- Outlet of the left suction pump on a pool cleaner: about 13 m³/h leaves upward through the painted shell, and the jet presses the robot to the wall.
- Datum: the pump's axis, and the top of the pump duct's plate. Outward means away from the robot's middle.
- The plate reaches 87 mm fore and aft, 43 mm inward and 61.5 mm outward. A low ridge, 2.5 mm high, runs 2.2 mm inside its edge.
- The shell's opening reaches 81 mm fore and aft, and from 11 to 58 mm outward. Over it the shell's surface falls from about 40 to 20 mm above the plate; the shell is 3 mm thick.
- Abreast of the pump the shell ends 15 to 30 mm inward of the axis. From there the rear panel covers the plate, and the lid does so from 55 mm ahead of the axis. Both are 3 mm thick, lie flush with the shell and come off before it.
- A 12 mm test finger must stay out.
- Sun, chlorine and salt.
- The shell comes off upward for service, and the pump must then be open to reach.
- 30,000 a year.

The piece is a hood and a grille in one, injection moulded in ASA because its face stands in the sun.

The hood sits over the plate's ridge with 2 mm walls. A 2 mm shoulder lies just under the shell, and the grille rises through the opening to 1 mm below the surface. The shell therefore traps it: no screws, and once lid, rear panel and shell are off the hood lifts away from the pump.

Four rows of slots, each split by a 3 mm rib, are about 7 mm wide, well under the test finger. Together they are 500 mm long, some 3,500 mm² of outlet, so 3.6 litres a second leave at about 1 m/s. The bars between the rows are a little over 3 mm wide and 4.2 mm deep.

The slots run straight up with 0.6° of draft. Blades on the core form them, and no slide is needed.

CAD program (CadQuery, mm):

```python
"""Left top louvre, drawn where it stands in the robot: the nose points to -x, outward is -y, and z = 0 is the floor.
The pump's axis stands at x = 110, y = -116, and the top of its duct's plate lies at z = 248."""

import math
import cadquery as cq

DRAFT = 1  # degrees, on all moulded walls
FINE_DRAFT = 0.6  # on the slots and the grille's edge
ROOT_R = 0.8
FLANK_LEVELS = (116, 160, 168, 176, 225)
SKIN_ROWS = [
    (-272, (177, 175, 174, 172, 169), (166, 246), (160, 256), (134, 259), (100, 262), (56, 264), 265),
    (-244, (180, 178, 177, 175, 172), (169, 256), (163, 272), (137, 277), (102, 281), (57, 283), 284),
    (-214, (182, 180, 179, 176, 173), (171, 262), (166, 282), (139, 288), (104, 291), (58, 293), 293),
    (-170, (183, 181, 180, 176, 173), (171, 264), (167, 286), (140, 292), (104, 295), (58, 297), 297),
    (-110, (184, 182, 181, 176, 173), (171, 265), (167, 288), (140, 295), (104, 297), (58, 298), 298),
    (-55, (185, 183, 182, 175, 172), (170, 265), (166, 288), (140, 294), (104, 296), (58, 296), 297),
    (-18, (186, 184, 183, 175, 171), (168, 264), (163, 286), (138, 291), (104, 292), (58, 293), 294),
    (10, (191, 189, 188, 183, 178), (174, 260), (163, 281), (138, 288), (104, 288), (58, 289), 290),
    (40, (199, 197, 196, 195, 192), (185, 253), (168, 277), (136, 289), (104, 285), (58, 285), 286),
    (95, (199, 197, 196, 195, 193), (189, 252), (170, 277), (132, 295), (98, 281), (58, 280), 281),
    (155, (199, 197, 196, 195, 193), (189, 249), (169, 273), (130, 290), (96, 276), (56, 275), 276),
    (196, (197, 195, 194, 193, 191), (186, 246), (165, 266), (128, 275), (94, 271), (55, 270), 271),
    (222, (190, 188, 187, 186, 184), (179, 245), (158, 261), (123, 268), (90, 268), (53, 268), 269),
    (239, (174, 172, 171, 170, 168), (164, 244), (146, 258), (114, 265), (84, 266), (49, 266), 267),
    (249, (146, 144, 143, 142, 140), (137, 243), (124, 255), (99, 262), (73, 263), (43, 263), 264),
    (252, (117, 116, 115, 114, 113), (111, 241), (102, 251), (82, 256), (60, 257), (36, 257), 257),
    (252.5, (101, 100, 99, 98, 97), (95, 238), (89, 246), (72, 250), (53, 251), (31, 251), 251),
]
TAIL_LEAN, TAIL_FROM, TAIL_TO = 1.5, 155, 222  # the tail leans forward by so many degrees; the lean fades in between these x
SKIN_WALL = 3


def slope(degrees):
    return math.tan(math.radians(degrees))


def oblong(x0, x1, y0, y1, r=0):
    return [(x0, y0, r), (x1, y0, r), (x1, y1, r), (x0, y1, r)]


def figure(corners, z, grow=0.0):
    """The wire at the level z through convex corners (x, y, radius), grown outward all round."""
    points = [cq.Vector(x, y, 0) for x, y, _ in corners]
    hand = math.copysign(1, sum(a.cross(b).z for a, b in zip(points, points[1:] + points[:1])))
    outline = cq.Workplane("XY", origin=(0, 0, z))
    for k, (point, (_, _, r)) in enumerate(zip(points, corners)):
        come = (point - points[k - 1]).normalized()
        go = (points[(k + 1) % len(points)] - point).normalized()
        half_turn = come.getAngle(go) / 2
        outward = cq.Vector(come.y + go.y, -come.x - go.x, 0).normalized() * hand
        point = point + outward * (grow / math.cos(half_turn))
        r = r + grow if r else 0
        reach = r * math.tan(half_turn)
        a, b = point - come * reach, point + go * reach
        outline = outline.lineTo(a.x, a.y) if k else outline.moveTo(a.x, a.y)
        if r:
            middle = point - outward * (r / math.cos(half_turn) - r)
            outline = outline.threePointArc((middle.x, middle.y), (b.x, b.y))
    return outline.close().val()


def prism(corners, start, end, draft=DRAFT, grow=0.0):
    """An outline drawn at the level start and extruded to end. It narrows on the way."""
    less = abs(end - start) * slope(draft)
    wires = [figure(corners, start, grow), figure(corners, end, grow - less)]
    return cq.Workplane(obj=cq.Solid.makeLoft(wires, True))


def refined(row):
    """One step of cubic B-spline subdivision; both ends stay."""
    finer = [row[0]]
    for before, here, after in zip(row, row[1:], row[2:]):
        finer += [(before + here) * 0.5, (before + here * 6 + after) * 0.125]
    return [*finer, (row[-2] + row[-1]) * 0.5, row[-1]]


def bspline(poles):
    """The cubic B-spline with these poles and even knots, drawn through its points at the knots."""
    inner = poles[1:-1]
    knots = [(a + b * 4 + c) * (1 / 6) for a, b, c in zip(inner, inner[1:], inner[2:])]
    knots[0] = (inner[0] * 3 + inner[1] * 7 + inner[2] * 2) * (1 / 12)
    knots[-1] = (inner[-1] * 3 + inner[-2] * 7 + inner[-3] * 2) * (1 / 12)
    points = [poles[0], *knots, poles[-1]]
    return cq.Edge.makeSpline(
        points,
        tangents=[(poles[1] - poles[0]) * 3, (poles[-1] - poles[-2]) * 3],
        parameters=[float(i) for i in range(len(points))],
        scale=False,
    )


def skin(depth=0.0):
    """The solid body under the outer skin, or under a surface that lies so deep inside it."""
    net = []
    for x, widths, *rails, crown in SKIN_ROWS:
        lean = slope(TAIL_LEAN) * min(max((x - TAIL_FROM) / (TAIL_TO - TAIL_FROM), 0), 1)
        half = [*zip(widths, FLANK_LEVELS), *rails]
        arch = [*half, (0, crown), *[(-y, z) for y, z in reversed(half)]]
        net.append(refined([cq.Vector(x - lean * (z - FLANK_LEVELS[0]), y, z) for y, z in arch]))
    net = list(zip(*[refined(rail) for rail in zip(*net)]))
    count, tail = len(net[0]), cq.Vector(1, 0, slope(TAIL_LEAN)).normalized()
    sections = []
    for i, row in enumerate(net):
        poles = []
        for k, point in enumerate(row):
            along = (net[min(i + 1, len(net) - 1)][k] - net[max(i - 1, 0)][k]).normalized()
            round_it = (row[k + 1] - point).normalized() if k == 0 else (point - row[k - 1]).normalized()
            if 0 < k < count - 1:
                round_it = round_it + (row[k + 1] - point).normalized()
            out = tail if i == len(net) - 1 else round_it.cross(along).normalized()
            poles.append(point - (cq.Vector(0, out.y, out.z) if i == 0 else out) * depth)
        sections.append(cq.Wire.assembleEdges([bspline(poles), cq.Edge.makeLine(poles[-1], poles[0])]))
    return cq.Workplane(obj=cq.Solid.makeLoft(sections))


TOP_HIGH = 305
TOP_LOUVRE = [(29, 136, 8), (41, 174, 10), (174, 174, 26), (191, 127, 10), (70, 127, 120)]
LOUVRE_FACE, UNDER_SKIN, LOUVRE_BACK = 1, SKIN_WALL + 0.1, 5.2  # depths under the skin
PUMP_X, PUMP_Y, PUMP_PLATE_Z = 110, 116, 248
HOOD = [(-87, 5, 12), (-34, -43, 20), (34, -43, 20), (87, 5, 12), (78, 61.5, 15), (-78, 61.5, 15)]  # about the pump's axis, outward positive
SLOT_W, SLOT_PITCH, SLOT_Y, SLOT_RIB_X = 7, 10.4, 135, 112
SLOT_SPANS = [(42, 180), (42, 177), (45, 172), (50, 162)]
LOUVRE_TIP = oblong(48, 58, 125, SLOT_Y)  # the rim ends bluntly where the first slot runs out of it


def on_left(outline):
    return [(x, -y, r) for x, y, r in outline]


def louvre_slots():
    slots = [oblong(a, b, SLOT_Y + k * SLOT_PITCH - SLOT_W / 2, SLOT_Y + k * SLOT_PITCH + SLOT_W / 2, 2)
             for k, (front, rear) in enumerate(SLOT_SPANS) for a, b in ((front, SLOT_RIB_X - 1.5), (SLOT_RIB_X + 1.5, rear))]
    return [prism(on_left(slot), PUMP_PLATE_Z + 4, TOP_HIGH, FINE_DRAFT, grow=0.3) for slot in slots]


def make_left_top_louvre():
    hood = on_left([(PUMP_X + x, PUMP_Y + y, r) for x, y, r in HOOD])
    louvre = prism(hood, PUMP_PLATE_Z, TOP_HIGH).intersect(skin(UNDER_SKIN + 0.1))
    grille = (
        prism(on_left(TOP_LOUVRE), PUMP_PLATE_Z + 4, TOP_HIGH, FINE_DRAFT, grow=-0.2)
        .intersect(skin(LOUVRE_FACE))
        .cut(prism(on_left(LOUVRE_TIP), TOP_HIGH, PUMP_PLATE_Z))
    )
    room = (
        prism(hood, PUMP_PLATE_Z - 1, TOP_HIGH, grow=-2)
        .intersect(skin(LOUVRE_BACK))
        .faces(">Z").edges().fillet(ROOT_R)
    )
    louvre = louvre.union(grille).cut(room)
    for slot in louvre_slots():
        louvre = louvre.cut(slot)
    return louvre


result = make_left_top_louvre()
```
